An air cylinder pushes up a manipulator's boom through a ball-jointed rod end, and this part joins that rod end to two lugs under the boom. From the middle plane, the ball's bore is 20 mm and reaches 12.5 mm each way; a 2 mm shim lies on each side; the lugs run from 14.9 to 22.9 mm, with reamed 20 mm holes. The boom's underside is 30 mm above the pin's axis. The push is 4.7 kN, and the joint turns by only about 5 degrees over a lift. The lugs must not be squeezed together, and a fitter must be able to take the joint apart with spanners. Yearly need: 200, for dusty halls.

With so little turning the pin needs no bush, only strength and a way to stay in. Even with the push taken at the very middle, bending is 2,356 N x 18.9 mm on a 20 mm round: 57 MPa. C45 has ample reserve, and zinc keeps rust out of the joint.

The shank is 19.95 mm, for running play in the reamed holes. It is 46.6 mm long, 0.8 more than the outside of the lugs, so a washer and nut pull up against its shoulder and leave the lugs free.

The thread is M12. Its shoulder is wide enough to carry the washer, and its 20 mm tail takes a washer and a self-locking nut.

Turning from 30 mm hexagon bar leaves the 8 mm head ready for a spanner. Its corners reach 17 mm from the axis, well under the boom.

The part in build123d (millimetres):

```python
"""Lug pin. The head's underside is z = 0 and the shank points down; with the head against its lug, the joint's middle plane is z = -22.9."""

from types import SimpleNamespace as Sizes
from build123d import *

EAR_T = 8
END_PLAY = 0.8  # between welded ears and along their pins
LUG_GAP = 29 + END_PLAY
PLAY = 0.05  # off every pin and shaft that runs
RELIEF = 3.15  # at the end of a thread
LUG_PIN = Sizes(d=20, grip=LUG_GAP + 2 * EAR_T + END_PLAY, thread=12, pitch=1.75, seat=0, tail=20, af=30, head=8)


def half_section(*corners):
    """Half the section of a round piece, from corners (diameter, z)."""
    with BuildSketch(Plane.XZ) as half:
        with BuildLine():
            Polyline(*[(d / 2, z) for d, z in corners], close=True)
        make_face()
    return half.sketch


def rims(part, *places):
    """The round edges at these places (diameter, z)."""
    return [e for e in part.edges().filter_by(GeomType.CIRCLE) if any(abs(2 * e.radius - d) < 0.01 and abs(e.arc_center.Z - z) < 0.01 for d, z in places)]


def hexagon(af, low, high):
    """A hexagon with its corners turned off at the top."""
    with BuildPart() as part:
        with BuildSketch(Plane.XY.offset(low)):
            RegularPolygon(af / 2, 6, major_radius=False)
        extrude(amount=high - low)
        revolve(half_section((0, low), (1.2 * af, low), (1.2 * af, high - 0.075 * af), (0.94 * af, high), (0, high)), Axis.Z, mode=Mode.INTERSECT)
    return part.part


def thread_root(d, pitch):
    return round(d - 1.5 * pitch, 1)


pin = LUG_PIN

d, root, neck, end = pin.d - PLAY, thread_root(pin.thread, pin.pitch), -pin.grip - pin.seat, -pin.grip - pin.tail
seat = [(pin.thread - PLAY, -pin.grip), (pin.thread - PLAY, neck)] if pin.seat else []
with BuildPart() as part:
    revolve(half_section((0, 0), (d, 0), (d, -pin.grip), *seat, (root, neck), (root, neck - RELIEF), (pin.thread, neck - RELIEF), (pin.thread, end), (0, end)), Axis.Z)
    chamfer(rims(part, (pin.thread, end)), 0.75 * pin.pitch)
    chamfer(rims(part, (d, -pin.grip)), 0.4)
    add(hexagon(pin.af, 0, pin.head))

result = part.part
```
